Telescopic arms on a load deck are set by hand, outdoors and with gloves, and must not slide or rattle under way. Each end of a rail has a screw for this. Depths count inward from the rail's outer face.

- An M12 weld nut, 10 high, sits on that face; the rail's wall is 4 thick.
- The arm's near face lies at depth 6 once it is pressed against the far side. Its wall is 3 thick.
- The arm has a row of 8.5 mm holes. A hole may be 2.5 out of line when the screw goes in.
- On a ramp the arm pulls along the rail with 670 N.
- The screw may stand out no more than 25 from the rail, where the track's edge passes the door post.
- It must also stay in a rail that has no arm.
- 1,200 a year.

The screw must find a hole, lock the arm and take up its play without a tool. I turn it from 11SMnPb30, which cuts cleanly at this number, and zinc plate it.

The point is 6 in diameter and 5 long. Its end is coned by 1.5 to a flat of 3, so it enters an 8.5 hole that is up to 4.25 - 1.5 = 2.75 out of line. The remaining 3.5 of full diameter spans the arm's wall. In shear it sees 670 / 28 = 24 MPa.

The shoulder behind the point bears on the hole's rim and presses the arm against the far side. It lies 20 below the head, so a tight screw has its head 4 above the nut and never bottoms first. The thread is relieved under the head, so in an empty rail it can be screwed right home.

The knurled head, 24 x 10, suits a glove and ends 24 from the rail.

The part in OpenSCAD (millimetres):

```openscad
// Clamp screw. M12, with a knurled head; its point locks the arm, and the shoulder behind the point takes up the arm's play.
//
// z = 0 is the head's underside, which lies 14 outside the rail's outer face when the screw is tight; z points away from the rail.

$fn = 96;

KNOB_D = 24;
KNOB_H = 10;
KNOB_SHANK = 20;
KNOB_RELIEF = 4.15;
DOG_D = 6;
DOG_L = 5;
DOG_CONE = 1.5;  // finds a hole that is up to 2.75 out of line

KNOB_TIP = -KNOB_SHANK - DOG_L;
KNOB_POINT = [
    [DOG_D / 2 - DOG_CONE, KNOB_TIP],
    [DOG_D / 2, KNOB_TIP + DOG_CONE],
    [DOG_D / 2, -KNOB_SHANK],
    [4.9, -KNOB_SHANK],
    [6, 1.1 - KNOB_SHANK]
];
KNOB_ROOT = 4.7;

// The half section (radius, z) of a turned piece.
module turned(profile) {
    rotate_extrude() polygon(profile);
}

module screw() {
    turned([
        [0, KNOB_TIP],
        each KNOB_POINT,
        [6, -KNOB_RELIEF],
        [KNOB_ROOT, -KNOB_RELIEF],
        [KNOB_ROOT, 0],
        [KNOB_D / 2, 0],
        [KNOB_D / 2, KNOB_H - 1.5],
        [KNOB_D / 2 - 1.5, KNOB_H],
        [0, KNOB_H]
    ]);
}

screw();
```
